Inside the gripper, one worm drives both jaws. Its front end needs a bearing support between the gripper's two cheek plates.

Put the datum at the middle of the worm, x forward along it, z square to the cheeks. The cheeks' inner faces are at z = ±16.5. Both have countersunk M4 holes at x = 38, y = ±11, for screws that reach 8 mm past the cheek. The bearing is a 71902 (15 × 28 × 7), from x = 25 to 32, with a 0.5 mm shim ring of 20 × 28 mm in front of it. The shaft ends at x = 32.

Worm wheels turn about x = 0, y = ±36.8, with a 28.1 mm radius. The jaws' inner links pivot at x = 54, y = ±10, on bosses of 8 mm radius.

As the jaws work, the worm pushes forward with up to 2.6 kN. Its side loads cancel. Eight a year.

A forward thrust of 2.6 kN has to pass from the bearing's outer ring into two cheeks. The block therefore fills the gap between them: 33 mm high, 34 mm wide and 18 mm long. That ends it at x = 43, 3 mm short of the links' bosses, and its near corners, rounded to 1 mm, clear the wheels by 4.2 mm.

The seat is 28 mm across and 7.5 mm deep, for bearing and shim. Its floor is recessed to 22 mm across for another 1.5 mm, so only the outer ring, through its shim, is supported and the turning ring and shaft run free. Behind that, 9 mm of solid metal takes the thrust and closes the front against dirt.

Two M4 threads in the top and two in the bottom, 10 mm deep, hold it. The four screws share 650 N each. The block is milled from 6061 bar, and seat and side faces are square to each other.

The model, in FreeCAD:

```python
"""Bearing block."""

import FreeCAD as App
import Part
from FreeCAD import Vector

LEAD_IN = 0.5
COARSE = {3: 0.5, 4: 0.7, 5: 0.8, 6: 1.0, 8: 1.25, 10: 1.5, 12: 1.5, 16: 1.5}  # M12 and M16 are the fine threads of cable glands
SHIM = 0.5  # a DIN 988 pack in the stack of each opposed pair, picked at assembly to leave 0.01 to 0.03 of end float
SMALL_WORM_IN = 25
CHEEK_Z = 16.5
BEARING_BLOCK_SCREWS = [(38, -11), (38, 11)]
AXES = {"X": Vector(1, 0, 0), "Y": Vector(0, 1, 0), "Z": Vector(0, 0, 1)}


def way(side):
    return AXES[side[1]] * (1 if side[0] == "+" else -1)


def drill(shape, side, points, d, depth):
    for p in points:
        shape = shape.cut(Part.makeCylinder(d / 2, depth, Vector(*p), way(side) * -1))
    return shape


def seat(shape, side, points, d, depth):
    """A bore with a lead-in."""
    shape = drill(shape, side, points, d, depth)
    for p in points:
        shape = shape.cut(Part.makeCone(d / 2 + LEAD_IN, d / 2, LEAD_IN, Vector(*p), way(side) * -1))
    return shape


def tap(shape, side, points, m, depth):
    """A blind tapped hole, drilled three pitches deeper."""
    core = round(m - COARSE[m], 1)
    shape = drill(shape, side, points, core, depth + 3 * COARSE[m])
    return drill(shape, side, points, m, depth)


def make_bearing_block():
    block = Part.makeBox(43 - SMALL_WORM_IN, 34, 2 * CHEEK_Z, Vector(SMALL_WORM_IN, -17, -CHEEK_Z))
    block = block.makeFillet(1, [e for e in block.Edges if e.BoundBox.ZLength > CHEEK_Z])
    block = seat(block, "-X", [(SMALL_WORM_IN, 0, 0)], 28, 7 + SHIM)  # 71902
    block = drill(block, "-X", [(SMALL_WORM_IN, 0, 0)], 22, 9)
    for side, z in (("+Z", CHEEK_Z), ("-Z", -CHEEK_Z)):
        block = tap(block, side, [(*p, z) for p in BEARING_BLOCK_SCREWS], 4, 10)
    return block


result = make_bearing_block()
Part.show(result)
```
